Needed: the hollow motor shaft for all six joints of a robot arm, 1,440 a year. Positions are from the reducer's mounting face, positive toward the reducer.

- Two bearings, bore 20 mm, at -9 to -2 and -37 to -30. A spring loads them axially with up to 164 N.
- Magnet rotor: bore 23, from -27 to -12, bonded.
- Reducer's input hub, from 1 to 9, and brake hub, from -47 to -40: bore 19.04 with two flats 17.74 apart. Retaining compound fills the play and keeps them from sliding off.
- Encoder ring: bore 19.04, from -51.2 to -47.2, bonded.
- A 14 mm tube passes through the whole shaft at a different speed and must not touch it.
- Torque 1.2 N m at peak; 3,000 rpm, with frequent starts and stops.

The reducer and brake hubs slide on over the ends, so the diameters step up toward the middle: 19 at the ends, 20 under the bearings and 23 under the magnets. I turn it from 7075-T6 tube. Strength doesn't settle that: 1.2 N m gives about 2 MPa even at the flats. The light metal keeps inertia low for the many starts.

A 15 mm bore leaves 0.5 all round the inner tube. The shoulders at -9 and -30 stop the bearings. A 25 mm collar from -12 to -10 sets the magnets' position while their adhesive cures.

Two flats, 17.6 apart, are milled on each end and drive the hubs. They leave 1.3 mm of wall over the bore. The bearing seats are 20.008, a light press. The shaft runs from 9 to -51, 60 mm in all.

The part in build123d (millimetres):

```python
"""Rotor shaft."""

from build123d import *

CAN_WALL = -9
CAN_REAR = -32
ROTOR_SEAT = 23
SHAFT_END = 19
SHAFT_BORE = 15
SHAFT_FLATS, FLAT_SPANS = 17.6, ((1, 9), (-51, -40))  # they drive the wave generator and the brake disc
CUT = Mode.SUBTRACT


def both(size, middle=0):
    return (middle - size / 2, middle + size / 2)


def outline(points):
    """A sketch through corners (u, v); a third number rounds the corner, or chamfers it if it is negative."""
    plain = [tuple(p[:2]) for p in points]
    if sum(a[0] * b[1] - a[1] * b[0] for a, b in zip(plain, plain[1:] + plain[:1])) < 0:
        plain.reverse()
    with BuildSketch() as sketch:
        Polygon(*plain, align=None)
        for u, v, size in (p for p in points if len(p) > 2 and p[2]):
            corner = sketch.vertices().sort_by_distance((u, v, 0))[0]
            fillet(corner, size) if size > 0 else chamfer(corner, -size)
    return sketch.sketch


def rounded(wide, high, radius=0, at=((0, 0),)):
    with BuildSketch() as sketch:
        with Locations(*at):
            RectangleRounded(wide, high, radius) if radius else Rectangle(wide, high)
    return sketch.sketch


def prism(sketch, start, end, plane=Plane.XY, mode=Mode.ADD):
    extrude(plane.offset(start) * sketch, end - start, dir=plane.z_dir, mode=mode)


def turn(profile, place=Location(), mode=Mode.ADD):
    """Revolves (radius, height) corners about the z axis of a place."""
    revolve(place * (Plane.XZ * outline(profile)), Axis.Z.located(place), mode=mode)


SHAFT_PROFILE = [(SHAFT_BORE / 2, 9), (SHAFT_END / 2, 9, -0.4), (SHAFT_END / 2, 1), (10.004, 1, -0.3), (10.004, CAN_WALL), (ROTOR_SEAT / 2, CAN_WALL), (ROTOR_SEAT / 2, -10),
                 (12.5, -10), (12.5, -12), (ROTOR_SEAT / 2 - 0.02, -12), (ROTOR_SEAT / 2 - 0.02, CAN_REAR + 2, -0.3), (10.004, CAN_REAR + 2), (10.004, -40, -0.3),
                 (SHAFT_END / 2, -40), (SHAFT_END / 2, -51, -0.4), (SHAFT_BORE / 2, -51)]  # bearing seats 20 k6

with BuildPart() as shaft:
    turn(SHAFT_PROFILE)
    for span in FLAT_SPANS:
        prism(rounded(4, SHAFT_END, 0, [(x, 0) for x in both(SHAFT_FLATS + 4)]), *span, mode=CUT)

result = shaft.part
```
